The left front corner of a small camera drone's shell has a notch that needs a neat filling. Measured from the centre of the pod's front face, the notch has its inner wall at 5.75 mm, its roof and sill at 5.8 mm above and below, and its back wall at 7.8 mm. The inner wall ends 3 mm behind that face; beyond it the shell is hollow. The inner and back walls lean 3°, so that the notch narrows toward the top; the pod enters from below before the hull closes. Outward the notch is open, and the pod's outer side must run from 5.7 mm at the front to about 10 mm at the back to meet the shoulder. The face carries a round trim disc, 8.8 mm across and 1.2 mm thick, with a moulding stub under 1 mm wide in the middle of its back. Only handling knocks load the pod. We need 50,000 a year.

The pod is a filler with a face, so it should weigh little and sit without rattling. I mould it in ABS as a cup that is open at the back, with walls of about 1.2 mm. Its inner side and back rim lean 3° like the notch, so it slides up from below and closes its gaps only at the end, with 0.1 mm left behind its rim for adhesive.

The disc lies in a round seat of 8.9 mm, 1.6 mm deep, which puts its face 0.4 mm below the pod's own and out of the way of scuffs. A chamfer opens the seat to almost 10 mm and frames the disc. Behind the seat, 1 mm of floor remains. A 3 mm hole through it takes the disc's moulding stub, which would otherwise hold the disc off its seat. The outer wall flares to meet the shoulder, and the front edges are rounded by 0.5 mm.

CAD program (CadQuery, mm):

```python
"""Left pod, lying on its open back. The origin is the centre of its front face; z points out of the face, y to the notch's roof and x outward."""

import math
import cadquery as cq

SMALL_WALL = 1.2
RIB = 1
BOSS_DRAFT = 1
SHUT_OFF = 3  # the lean of notches and steps along which a mould's halves close on each other
POD_SIZE = (11.4, 11.3)
POD_DEPTH = 7.7
POD_FLARE = 4.4
POD_R = 2.8
GRILLE_D = 8.8
GRILLE_SEAT = 1.6
GRILLE_RING = 0.5
GRILLE_GATE_ROOM = 3  # a hole in the grille's seat takes the stub of its gate


def outline(points, z=0.0, inset=0.0):
    """The closed wire through anticlockwise (x, y, corner radius) points, moved inward by inset."""
    corners = []
    for before, here, after in zip(points[-1:] + points[:-1], points, points[1:] + points[:1]):
        p = cq.Vector(*here[:2], z)
        a = (p - cq.Vector(*before[:2], z)).normalized()
        b = (cq.Vector(*after[:2], z) - p).normalized()
        turn = math.atan2(a.cross(b).z, a.dot(b))
        inward = cq.Vector(-a.y - b.y, a.x + b.x, 0).normalized()
        p = p + inward * (inset / math.cos(turn / 2))
        r = max(here[2] - inset, 0.25)
        reach = r * math.tan(turn / 2)
        corners.append((p - a * reach, p + inward * (r / math.cos(turn / 2) - r), p + b * reach))
    edges = []
    for corner, following in zip(corners, corners[1:] + corners[:1]):
        edges.append(cq.Edge.makeThreePointArc(*corner))
        edges.append(cq.Edge.makeLine(corner[-1], following[0]))
    return cq.Wire.assembleEdges(edges)


def taper(height, draft):
    return abs(height) * math.tan(math.radians(draft))


def post(z0, z1, d, draft=BOSS_DRAFT):
    """A round core pin of diameter d at its tip z0, which thickens toward its root z1 above."""
    return cq.Solid.makeCone(d / 2, d / 2 + taper(z1 - z0, draft), z1 - z0, cq.Vector(0, 0, z0), cq.Vector(0, 0, 1))


def lead_in(z, d, size):
    """The chamfer at the mouth of a hole that opens upward."""
    return post(z - size - 0.1, z + 0.05, d - 0.2, 45)


def pod_body(inset=0.0, front=0.0, back=-POD_DEPTH - 0.5):
    """The left pod along its own z; its outer side flares into the shoulder."""
    sections = []
    for z in (front, back):
        x, y = (size / 2 - z * 0.013 for size in POD_SIZE)
        flared = POD_SIZE[0] / 2 - z * POD_FLARE / POD_DEPTH - 0.2 * inset
        lean = taper(y, SHUT_OFF)
        sections.append(outline([(-x - lean, -y, 1.5), (flared, -y, 1.5), (flared, y, POD_R), (lean - x, y, POD_R)], z, inset))
    return cq.Solid.makeLoft(sections, True)


def pod_span():
    """The room from ahead of the pod to its back face, which leans like the notch in the shell."""
    lean, back = taper(10, SHUT_OFF), -POD_DEPTH
    return (
        cq.Workplane("YZ")
        .polyline([(-10, back - lean), (10, back + lean), (10, 3 - lean), (-10, 3 + lean)])
        .close()
        .extrude(20, both=True)
    )


result = (
    cq.Workplane(obj=pod_body())
    .intersect(pod_span())
    .faces(">Z")
    .edges()
    .fillet(0.5)
    .cut(pod_body(SMALL_WALL, -GRILLE_SEAT - RIB, -POD_DEPTH - 1))
    .cut(post(-GRILLE_SEAT, 1, GRILLE_D + 0.1))
    .cut(lead_in(0, GRILLE_D + 0.1, GRILLE_RING))
    .cut(post(-GRILLE_SEAT - RIB, -GRILLE_SEAT, GRILLE_GATE_ROOM))
)
```
